Two channel-shaped levers of a hand punch cross one inside the other. They need a permanent pivot.

- Datum: the outer lever's front face.
- The outer lever is 18.4 mm wide, with 2 mm walls. Its front hole is 7.2 mm and its rear hole 5.65 mm.
- The inner lever is 14 mm wide, centred between those walls, with 7.2 mm holes in both its walls. It must turn freely by 11° for the tool's life.
- A spring coil with an 8.4 mm bore sits round the pivot, inside the inner lever.
- The levers load the pivot sideways with 1,380 N in use and 3,200 N in abuse.
- The front end is in plain view and is touched by the hand. The whole tool may be 30 mm thick.
- Dry indoor use with some oil.
- 100,000 a year.

A plain rivet would squeeze the levers together as it is set, so this one has a shoulder. The 7 mm shank is 16.4 mm long and stops against the inside of the rear wall. Only a 5.5 mm tail passes through that wall and is spun over, so the rivet clamps the rear wall and leaves the inner lever free.

The rivet is cold headed from 23MnB4, which is soft enough to set, and then blackened. At 3,200 N each side carries 1,600 N; over the tail's 23.8 mm² that is 67 MPa in shear.

The front head is a smooth dome, 12 mm across and 2.6 mm high. The set end is 8 mm across and 1.3 mm high, so the pivot is 22.3 mm thick over both ends.

A 0.2 mm chamfer on the shoulder leads it through the holes.

The model, in FreeCAD:

```python
"""Main rivet, drawn as set. The head bears on z = 0. The blank, whose pointed tail holds the set head's volume, is not drawn."""

import FreeCAD as App
import Part
from FreeCAD import Vector

PLAY = 0.2  # between walls, and on the diameter of a pivot
MAIN_D, MAIN_TAIL, MAIN_HEAD = 7, 5.5, (12, 2.6)  # shoulder, tail, head (across, high)
HEAD_RIM = 0.4
SET_H = 1.3
SHOULDER_LEAD = 0.2  # it leads a rivet through the stack
SHEET = 2
NARROW = 14
WIDE = NARROW + 2 * (PLAY + SHEET)

DOWN = Vector(0, 0, -1)


def dome(d, high):
    rise = high - HEAD_RIM
    r = ((d / 2) ** 2 + rise**2) / (2 * rise)
    ball = Part.makeSphere(r, Vector(0, 0, high - r))
    return Part.makeCylinder(d / 2, 2 * high).common(ball)


shoulder = Part.makeCylinder(MAIN_D / 2, WIDE - SHEET, Vector(0, 0, 0), DOWN)
end_edges = [e for e in shoulder.Edges if e.BoundBox.ZMax < -(WIDE - SHEET) / 2]
shoulder = shoulder.makeChamfer(SHOULDER_LEAD, end_edges)
tail = Part.makeCylinder(MAIN_TAIL / 2, WIDE, Vector(0, 0, 0), DOWN)
spun = (
    dome(MAIN_TAIL + 2.5, SET_H)
    .rotated(Vector(0, 0, 0), Vector(1, 0, 0), 180)
    .translated(Vector(0, 0, -WIDE))
)

result = dome(*MAIN_HEAD).multiFuse([shoulder, tail, spun]).removeSplitter()
Part.show(result)
```
